- Hangs one corner of a drone's battery and payload tray from a landing leg.
- Datum: where the leg's axis crosses the tray's top face.
- Leg: a 22 mm tube, 20.5 degrees off vertical, with its foot outward. It may be drilled, but not at its inner or outer side, where bending peaks.
- Tray: horizontal, with a hole for an M5 screw from below, 26.7 mm inboard of the datum.
- On the leg's outer side sits a plastic half-clamp, 32 mm long, centred 19 mm up the leg. Its two M3 screws pass 16.5 mm fore and aft of the leg's axis and pull with about 1 kN in all. Plastic relaxes, so that grip may fade.
- Load: 37 kg on four hangers, at up to 2.25 g: 204 N each.
- Outdoors, with vibration.
- 2,000 a year.

This piece is the other half of the clamp, with a nose that reaches inboard over the tray. Both have the same outline all along the leg, so one 6063 extrusion gives the half-round seat, the screw lugs and the 16 mm wide nose.

I saw the foot at 20.5 degrees, so that it lies flat on the tray. The M5 thread goes in square to that face. The other end is cut square, 35 mm up the leg, level with the end of the plastic half. The halves stop short of the leg's middle plane, so the screws squeeze the tube and not each other.

Friction alone should hold the 204 N at first, but I don't trust it as the plastic relaxes. A rib on one side takes an M4 screw whose tip enters a hole in the leg. It sits 35 degrees round from the fore-and-aft line, where the leg's bending stress is 57% of its peak, and it carries the tray if the clamp slackens.

The model, in FreeCAD:

```python
"""Tray hanger. The origin is the datum; Z runs up the leg, 20.5 degrees off vertical, and Y points inboard, square to the leg."""

import math
import FreeCAD as App
import Part
from FreeCAD import Vector

SLIT = 0.4  # each half of a clamp stops this far short of the tube's axis
PITCH = {3: 0.5, 4: 0.7, 5: 0.8, 6: 1, 8: 0.75}
LEG_D = 22
SPLAY = 20.5
SKID_Z = 18
RUNG_AT = (164, 381)
RING_R = 14
RING_L = 32
LUG_X = 16.5
CAP_T = 6.4
HANGER_NOSE, HANGER_W, HANGER_SCREW = 34, 16, 25
HANGER_PIN, HANGER_PIN_ANGLE, HANGER_RIB = 30, 35, 19.5  # a screw's tip in the leg, 35 degrees round from its neutral plane, carries the tray if the clamp slackens
TRAY_Z = 357
HANGER_CUT = (TRAY_Z - SKID_Z) / math.cos(math.radians(SPLAY))


def sin(angle):
    return math.sin(math.radians(angle))


def cos(angle):
    return math.cos(math.radians(angle))


def tan(angle):
    return math.tan(math.radians(angle))


def polar(r, angle, aside=0):
    return r * cos(angle) - aside * sin(angle), r * sin(angle) + aside * cos(angle)


def tapped(at, along, size, thread):
    return dict(at=Vector(*at), along=Vector(*along), d=round(size - PITCH[size], 1),
                depth=thread + 3 * PITCH[size] + 1, tap=size, tap_depth=thread)


def drill(piece, holes):
    """Cuts a list of holes in the piece; threads are plain, at their major diameter."""
    for h in holes:
        piece = piece.cut(Part.makeCylinder(h["d"] / 2, h["depth"], h["at"], h["along"]))
        piece = piece.cut(Part.makeCylinder(h["tap"] / 2, h["tap_depth"], h["at"], h["along"]))
    return piece


def prism(points, length, r, corners):
    """The upright prism on (x, y) points, with its edges at the given corners rounded."""
    outline = [Vector(x, y, 0) for x, y in points]
    solid = Part.Face(Part.makePolygon(outline + outline[:1])).extrude(Vector(0, 0, length))
    middles = [Vector(x, y, length / 2) for x, y in corners]
    edges = [e for e in solid.Edges if any((e.CenterOfMass - m).Length < 1e-3 for m in middles)]
    return solid.makeFillet(r, edges)


def cap_holes(z, thread=CAP_T + 1):
    return [tapped((way * LUG_X, SLIT, z), (0, 1, 0), 3, thread) for way in (-1, 1)]


HANGER_L = RUNG_AT[1] + RING_L / 2 - HANGER_CUT
HANGER_HOLES = cap_holes(RUNG_AT[1] - HANGER_CUT, 13.5) + [tapped((0, HANGER_SCREW, HANGER_SCREW * tan(SPLAY)), (0, -sin(SPLAY), cos(SPLAY)), 5, 11)]
HANGER_HOLES += [tapped((*polar(HANGER_RIB, HANGER_PIN_ANGLE), HANGER_PIN), (*polar(-1, HANGER_PIN_ANGLE), 0), 4, HANGER_RIB - 9)]

# ring, lugs, nose and the rib for the pin
ring = Part.makeCylinder(RING_R, HANGER_L)

x = LUG_X + 4.5
lugs = prism([(-x, 0), (x, 0), (x, CAP_T), (-x, CAP_T)], HANGER_L, 1.5, [(x, CAP_T), (-x, CAP_T)])

x = HANGER_W / 2
nose = prism([(-x, 0), (x, 0), (x, HANGER_NOSE), (-x, HANGER_NOSE)], HANGER_L, 3, [(x, HANGER_NOSE), (-x, HANGER_NOSE)])

low, high = (polar(HANGER_RIB, HANGER_PIN_ANGLE, aside) for aside in (-7, 5))
rib = prism([(0, low[1]), low, high, (0, high[1])], HANGER_L, 1, [high])

hanger = ring.multiFuse([lugs, nose, rib]).removeSplitter()

# the leg's bore, and the other half of the clamp
hanger = hanger.cut(Part.makeCylinder(LEG_D / 2, HANGER_L))
hanger = hanger.cut(Part.makeBox(60, 40, HANGER_L, Vector(-30, SLIT - 40, 0)))

# the level underside, on which the tray sits
below = Part.makeBox(60, 80, 50, Vector(-30, -20, -50))
below.rotate(Vector(0, 0, 0), Vector(1, 0, 0), SPLAY)
hanger = hanger.cut(below)

hanger = drill(hanger, HANGER_HOLES)

result = hanger
Part.show(result)
```
